In a motor-driven pipette, this part turns the rotation of a lead screw into the pistons' stroke. Heights are from the top of a fixed bush, on which it rests at the foot of its travel.
- Screw: 4 mm, one start, 1 mm lead, threaded from 1 mm below the datum to 41.4 above. Torque up to 72 N mm.
- Travel: 34.2 mm, ended by a ceiling 42.2 mm up.
- It slides in a channel 9.9 mm wide at the front, with 0.6° draft, open at the back. The front wall is 6.6 mm from the axis.
- Below, it passes the bush's 7.84 mm bore.
- It pushes and pulls a rod with 80 N and at most 0.1 mm of play. The rod's 5 mm head is 2 mm thick, with its underside at -40. A 3 mm neck joins it to a 5 mm shoulder at -43.
- The rod must turn freely and come out sideways.
- A reflective sensor looks for the part.
- 3,000 a year, for 4 to 40 °C.

The part must climb a screw without turning and hold a rod that can turn and be unhooked. I mould it in acetal, which slides well on steel and is white enough for the sensor. An unscrewing core forms the thread and two slides form the stem.

The head is 8 mm long, so at least seven turns share the load, and it just fills the height left by the travel. Flats 9.8 mm apart keep it from turning in the channel.

The 7.6 mm stem has 0.12 mm of room all round in the bush. Its pocket runs 36 mm down, because the screw's tip reaches 35.2 mm into it at full travel. The pocket opens to the back, so a slide can form it.

A T-slot at the foot takes the rod. Its lips are 2.95 mm thick and the rod's neck is 3 mm long, which leaves 0.05 mm of play. Beside the rod's head about 15.7 mm² remains: 80 / 15.7 = 5 N/mm², before the bending that the open side adds.

CAD program (build123d, mm):

```python
"""Drive nut. Threaded head and a stem. The central rod slides out of the stem's foot sideways, toward the back (+y).
The bush's top, from which the brief gives heights, is at z = 113."""

import math
from build123d import *

DRAFT = 0.6
SLOPE = math.tan(math.radians(DRAFT))
KNOB_D, KNOB_NECK, STEM_FOOT, KNOB_Z, KNOB_TOP, KNOB_PLAY = 5, 3, 70, 73, 75, 0.05  # the central rod's head in the nut's T-slot
LEAD_D = 4
NUT_Z, NUT_L, NUT_D, NUT_FLATS, TUBE_D = 113, 8, 12.6, 9.8, 7.6


def level(z):
    return Plane.XY.offset(z)


def strap(half, y0, y1, z0, z1, way=-1):
    """A prism along z, half wide at y = 0, that narrows (or, with way 1, widens) toward y0 and y1 by the draft."""
    side = [(half + way * abs(y) * SLOPE, y) for y in (y0, 0, y1)]
    return Solid.extrude(Face(Wire.make_polygon([(x, y, z0) for x, y in side + [(-x, y) for x, y in side[::-1]]])), (0, 0, z1 - z0))


def nut_pockets():
    """What is open behind in the nut's stem: the room for the lead screw, and the T-slot for the central rod."""
    lip = KNOB_Z - KNOB_PLAY
    with BuildPart(mode=Mode.PRIVATE) as pockets:
        for d, z0, z1 in ((LEAD_D + 0.6, KNOB_TOP + 2, NUT_Z), (KNOB_D + 0.3, lip, KNOB_TOP + 0.2), (KNOB_NECK + 0.2, STEM_FOOT, lip)):
            with BuildSketch(level(z0)):
                Circle(d / 2)
                Trapezoid(d + 0.2, TUBE_D / 2, 90 - math.degrees(math.atan(0.2 / TUBE_D)), rotation=180, align=(Align.CENTER, Align.MAX))
            extrude(amount=z1 - z0)
    return pockets.solids()


with BuildPart() as nut:
    add(Solid.make_cylinder(NUT_D / 2, NUT_L, level(NUT_Z)) & strap(NUT_FLATS / 2, -7, 7, NUT_Z, NUT_Z + NUT_L))
    add(Solid.make_cylinder(TUBE_D / 2, NUT_Z - STEM_FOOT, level(STEM_FOOT)))
    chamfer(nut.edges().sort_by(Axis.Z)[0], 0.4)
    add(Solid.make_cylinder(LEAD_D / 2, NUT_L + 1, level(NUT_Z - 1)), mode=Mode.SUBTRACT)
    add(nut_pockets(), mode=Mode.SUBTRACT)

result = nut.part
```
